- Cover of a remote mower, against rain and clippings; 300 a year, no moulds or press tools.
- Datum: ground under the blade axis; y rearward, z up.
- Tyres: inner faces 540 mm apart.
- Beneath: height knob, top z 301 at y 68; front battery strap, top z 286 at y −164 to −124.
- A battery with a strap 288 mm wide, centred at y 153, lifts out upward.
- An electrical lid, 334 wide, top z 276, comes off rearward.
- A hatch on the hinges, 352 wide, y 44 to 277, top z 352.5, sheds most of the rain; some falls through its finger slot and meshes onto the sealed battery and the knob.
- Frame threads: M5 at x ±165, y 72, z 341.5; M6 at x ±210, y 332.5, z 113; M4 for hinges, all four in one plate, at x ±117 and ±143, y 295.2, z 323.7, on a face sloping 45 degrees. The welded frame varies by a millimetre.
- Nose plate: 186 wide, at y −328.
- A 22 mm stop button, struck from above at the rear, and an antenna beside it.
- Air passes through the bonnet's middle, under a wedge with mesh vents that is welded on top.

Without a mould, the cover has to fold from flat sheet: 1.5 mm DC01, laser cut in one blank, with the corner mitres welded.

Two heights follow from what lies beneath. The roof, at z 343, clears the knob. Ahead of it a 48 mm step leads down to a bonnet that just clears the battery strap and narrows to the nose plate's 186 mm. At 480 mm wide, the shell leaves 30 mm to each tyre.

The roof has an opening of 300 × 196 mm for the battery and its strap. Behind, a 45-degree slope carries hinges, stop button and antenna. The rear wall is cut away 362 mm wide up to z 278, so the lid comes off with the shell in place, and two legs remain to reach the M6 threads.

Side flanges 70 mm deep stiffen the roof. The roof holes are 6.6 mm for M5 and the leg holes 9 for M6, to take up the frame's error. The hinge holes are 4.5 for M4: their threads lie in one plate, so these screws place the shell and go in before the others are tightened. A tapered opening in the bonnet passes the air.

CAD program (build123d, mm):

```python
"""Shell. Roof, step, bonnet, rear slope and rear wall in one blank, with the side flanges folded down and their mitres welded.

z = 0 is the roof's top face, 343 above the ground; x and y are measured from the blade axis."""

import math
from build123d import *

DECK_W = 480
DECK_Z = 99
REAR_Y = 334
ROOF_RAIL_X = 165
ROOF_SCREW_Y = 72
SHELL_T = 1.5
SEAM = 0.3
ROOT_GAP = 0.5
ROOF_Z, ROOF_FRONT, ROOF_REAR, REAR_SLOPE = 343, 33, 278, 45
STEP_ANGLE, STEP_H, BONNET_ANGLE = 53, 48, 2
CORNER_Y, NOSE_Y, NOSE_W = -228, -328, 186
SIDE_H, SIDE_FRONT, SIDE_REAR, SIDE_RAKE = 70, 36, 266, 10
LEG_W = 58
LEG_Z = 101
OPENING_W, OPENING_FRONT, OPENING_REAR, OPENING_R = 300, 50, 246, 15
ARCH_W, ARCH_Z = 362, 278
DUCT = ((72, 26), (52, 228))  # half width and distance down the bonnet
LEG_SCREW_X = 210
BRACKET_H = 28
HATCH_Z = 352.5
HINGE_X = 130
HINGE_R = 5
HINGE_SCREW = 18
HINGE_SCREW_X = 13
FRAME_T = 5
PANEL_HOLE = 22.5
ISOLATOR_AT = (68, 26)
ISOLATOR_SCREW = 27
STOP_AT, RECEIVER_AT = (0, 50), (-205, 55)
RECEIVER_SCREW_X = 14
ANTENNA_HOLE = 7
CLEAR = {4: 4.5, 5: 5.5, 6: 6.6, 8: 9, 10: 10.5, 12: 13, 16: 16.3}  # clearance holes
SIDES = (-1, 1)


def sin(angle):
    return math.sin(math.radians(angle))


def cos(angle):
    return math.cos(math.radians(angle))


def tan(angle):
    return math.tan(math.radians(angle))


HALF = DECK_W / 2
REAR_Z = ROOF_Z - (REAR_Y - ROOF_REAR) * tan(REAR_SLOPE)
KINK_Y = ROOF_FRONT - STEP_H / tan(STEP_ANGLE)
HINGE_Z = HATCH_Z - SHELL_T - FRAME_T - HINGE_R
HINGE_Y = ROOF_REAR + (HINGE_R - (HINGE_Z - ROOF_Z) * cos(REAR_SLOPE)) / sin(REAR_SLOPE)
HINGE_DOWN = (HINGE_Y - ROOF_REAR) * cos(REAR_SLOPE) - (HINGE_Z - ROOF_Z) * sin(REAR_SLOPE) + HINGE_SCREW
HINGE_SCREWS = [s * HINGE_X + t * HINGE_SCREW_X for s in SIDES for t in SIDES]
ROOF_SCREWS = [(s * ROOF_RAIL_X, ROOF_SCREW_Y) for s in SIDES]
ISOLATOR_SCREWS, RECEIVER_SCREWS = ([(x + s * span, y) for s in SIDES] for (x, y), span in ((ISOLATOR_AT, ISOLATOR_SCREW), (RECEIVER_AT, RECEIVER_SCREW_X)))
BONNET_UNDER = SHELL_T / cos(BONNET_ANGLE)


def outline(corners, plane=Plane.XY, radius=0):
    """A polygon on a plane, with rounded corners if a radius is given."""
    with BuildSketch(plane) as sketch:
        Polygon(*anticlockwise(corners), align=None)
        if radius:
            fillet(sketch.vertices(), radius)
    return sketch.sketch


def anticlockwise(corners):
    corners = list(corners)
    area = sum(a[0] * b[1] - b[0] * a[1] for a, b in zip(corners, corners[1:] + corners[:1]))
    return corners if area > 0 else corners[::-1]


def both_sides(corners):
    """The right half of an outline and its mirror image."""
    return [*corners, *((-x, y) for x, y in reversed(corners))]


def discs(d, centres, plane=Plane.XY):
    with BuildSketch(plane) as sketch:
        with Locations(*centres):
            Circle(d / 2)
    return sketch.sketch


def pierce(d, centres, t, plane=Plane.XY):
    """Round holes through a sheet that lies on the plane."""
    extrude(discs(d, centres, plane), t, mode=Mode.SUBTRACT)


def facing(plane, angle):
    """The same plane with its y axis turned by the angle."""
    return Plane(plane.origin, plane.x_dir.rotate(Axis((0, 0, 0), plane.z_dir), angle), plane.z_dir)


def setback(angle, t, r):
    """From the sharp corner of a fold's z = 0 faces to where its radius begins."""
    return (r + t if angle > 0 else r) * tan(abs(angle) / 2)


def fold(plane, y, x0, x1, angle, t, r):
    """Bends the sheet on the plane at y, from x0 to x1, toward its +z side if the angle is positive. Gives the flange's plane, with its origin on the sharp corner."""
    start = y - setback(angle, t, r)
    section = Face(Wire.make_polygon([plane.from_local_coords((x, start, z)) for x, z in ((x0, 0), (x1, 0), (x1, t), (x0, t))]))
    hinge = Axis(plane.from_local_coords((0, start, r + t if angle > 0 else -r)), plane.x_dir * math.copysign(1, angle))
    revolve(section, hinge, abs(angle))
    return Plane(plane.from_local_coords((0, y, 0)), plane.x_dir, plane.z_dir.rotate(Axis((0, 0, 0), plane.x_dir), angle))


def panel(plane, x0, x1, y0, y1, t):
    """A plain rectangle of sheet."""
    extrude(outline([(x0, y0), (x1, y0), (x1, y1), (x0, y1)], plane), t)


SKIN = Plane((0, 0, 0), (1, 0, 0), (0, 0, -1))  # a top face with the metal under it; its y points to the nose

t = SHELL_T
side, rear, step_in = setback(90, t, t), setback(REAR_SLOPE, t, t), setback(STEP_ANGLE, t, t)
kink_angle, wall_angle = BONNET_ANGLE - STEP_ANGLE, 90 - REAR_SLOPE
kink, wall_in = setback(kink_angle, t, t), setback(wall_angle, t, t)
flat, wide = HALF - side, HALF - t - ROOT_GAP
step_l, slope_l = STEP_H / sin(STEP_ANGLE), (REAR_Y - ROOF_REAR) / cos(REAR_SLOPE)
corner_l, nose_l = ((KINK_Y - y) / cos(BONNET_ANGLE) for y in (CORNER_Y, NOSE_Y))
notch = SIDE_H + REAR_Y - LEG_W - SIDE_REAR
on_slope = lambda y, down: ((y - ROOF_REAR) * cos(REAR_SLOPE) + down * sin(REAR_SLOPE), down * cos(REAR_SLOPE) - (y - ROOF_REAR) * sin(REAR_SLOPE))
with BuildPart() as shell:
    panel(SKIN, -flat, flat, rear - ROOF_REAR, -ROOF_FRONT - step_in, t)
    extrude(outline(both_sides([(OPENING_W / 2, -OPENING_REAR), (OPENING_W / 2, -OPENING_FRONT)]), SKIN, OPENING_R), t, mode=Mode.SUBTRACT)
    pierce(CLEAR[6], ROOF_SCREWS, t, facing(SKIN, 180))  # wide for M5, to allow for the welded frame

    step = fold(SKIN, -ROOF_FRONT, -flat, flat, STEP_ANGLE, t, t)
    extrude(outline(both_sides([(flat, step_in), (flat, 3 * side), (wide, 4 * side), (wide, step_l - kink)]), step), t)
    bonnet = fold(step, step_l, -wide, wide, kink_angle, t, t)
    extrude(outline(both_sides([(wide, kink), (HALF, 2 * side), (HALF, corner_l), (NOSE_W / 2, nose_l)]), bonnet), t)
    extrude(outline(both_sides(DUCT), bonnet, OPENING_R), t, mode=Mode.SUBTRACT)

    slope = fold(facing(SKIN, 180), ROOF_REAR, -flat, flat, REAR_SLOPE, t, t)
    panel(slope, -flat, flat, rear, slope_l - wall_in, t)
    pierce(CLEAR[4], [(x, HINGE_DOWN) for x in HINGE_SCREWS] + RECEIVER_SCREWS, t, slope)
    pierce(PANEL_HOLE, [STOP_AT], t, slope)
    pierce(ANTENNA_HOLE, [RECEIVER_AT], t, slope)
    wall = fold(slope, slope_l, -flat, flat, wall_angle, t, t)
    leg_l, arch = REAR_Z - LEG_Z, REAR_Z - ARCH_Z
    extrude(outline(both_sides([(flat, wall_in), (flat, leg_l), (ARCH_W / 2, leg_l), (ARCH_W / 2, arch)]), wall), t)
    pierce(CLEAR[8], [(s * LEG_SCREW_X, REAR_Z - DECK_Z - BRACKET_H / 2) for s in SIDES], t, wall)  # wide for M6

    for s in SIDES:
        front, back = ROOF_FRONT + step_in, ROOF_REAR - rear - SEAM
        flange = fold(facing(SKIN, -90 * s), HALF, s * front, s * back, 90, t, t)
        cut = STEP_H + BONNET_UNDER
        edge = [(back, side), (SIDE_REAR - ROOT_GAP, SIDE_H), (SIDE_FRONT, SIDE_H), (SIDE_FRONT - SIDE_RAKE, cut),
                (KINK_Y + side, cut), (KINK_Y + side, STEP_H - side * tan(STEP_ANGLE)), (ROOF_FRONT - 2 * side / tan(STEP_ANGLE), 2 * side), (front, side)]
        extrude(outline([(s * y, z) for y, z in edge], flange), t)

        upper, lower = rear + SEAM, slope_l - wall_in - SEAM
        gusset = fold(facing(slope, -90 * s), HALF, -s * upper, -s * lower, 90, t, t)
        edge = [(upper, side), (lower, side), on_slope(REAR_Y - LEG_W, notch - ROOT_GAP), on_slope(SIDE_REAR, SIDE_H)]
        extrude(outline([(-s * y, z) for y, z in edge], gusset), t)

        leg = fold(facing(wall, -90 * s), HALF, -s * (wall_in + SEAM), -s * leg_l, 90, t, t)
        edge = [(wall_in + SEAM, side), (leg_l, side), (leg_l, LEG_W), (notch - ROOF_Z + REAR_Z, LEG_W)]
        extrude(outline([(-s * y, z) for y, z in edge], leg), t)

result = shell.part
```
